Two of these bars press a finned heat sink up against heat pumps in a laboratory instrument. Each lies lengthwise in a gap between fins. Lengths are from the middle of the sink, heights from the root of the fins, in mm.

- Gap: 3.0 wide, 29.5 deep; the two gaps used are 9 apart.
- Sink: 101 long, ends square.
- Heat pumps above the sink: two rows, centred 20.5 each side of the middle. The push should arrive under them.
- Pull: at 59 each side a sprung washer, 15 in diameter, pushes up on both bars from 7 below the root, with 315 N for each bar end.
- Above the bar's ends there is free height up to 8.5 over the root.
- Cooling air flows along the gaps, so the bar should block little of them.
- The bar must not creep lengthwise.

Needed: 3,000 a year.

This is a beam in a slot: thin, deep, and loaded at both ends. Laser-cut S355 plate, 2.66 mm thick, fits the 3.0 mm gap with 0.17 mm each side, and zinc plating protects it.

Two lands, 13 mm long and centred at 20.5 mm, stand 0.6 mm above the rest of the top edge, so the push arrives under the heat pumps and not at the middle. Between them the moment is 315 x 38.5 = 12,100 N mm on a depth of 13.4 mm: 12,100/(2.66 x 13.4²/6) = 152 MPa, well under the 355 MPa yield.

Toward the ends the moment falls, so the underside rises from 14 mm to 7 mm below the root. That keeps the stress near 150 MPa and frees the gap for air. Even at full depth the bar fills less than half of it.

Each end steps up 3 mm above the root, 0.3 mm outside the sink's end face. These hooks keep the bar centred.

The part in FreeCAD (millimetres):

```python
"""Clamp bar, drawn flat: x runs lengthwise from the middle, y up from the lowest edge (the root of the fins is at y = 14), z through the thickness."""

import FreeCAD as App
import Part
from FreeCAD import Vector

SINK = (81, 101)
BAR = (2.66, 134, 14)
BAR_END = 7


def both_sides(half):
    return [*half, *[(-x, y) for x, y in reversed(half)]]


def outline(points):
    corners = [Vector(x, y, 0) for x, y in points]
    return Part.Face(Part.makePolygon(corners + corners[:1]))


half, high, lug = BAR[1] / 2, BAR[2], SINK[1] / 2 + 0.3
profile = outline(both_sides([
    (27, 0),
    (lug + 0.5, high - BAR_END),
    (half, high - BAR_END),
    (half, high + 3),
    (lug, high + 3),
    (lug, high - 0.6),
    (30, high - 0.6),
    (27, high),
    (14, high),
    (11, high - 0.6),
]))  # a land under each row of heat pumps
bar = profile.extrude(Vector(0, 0, BAR[0]))

result = bar
Part.show(result)
```
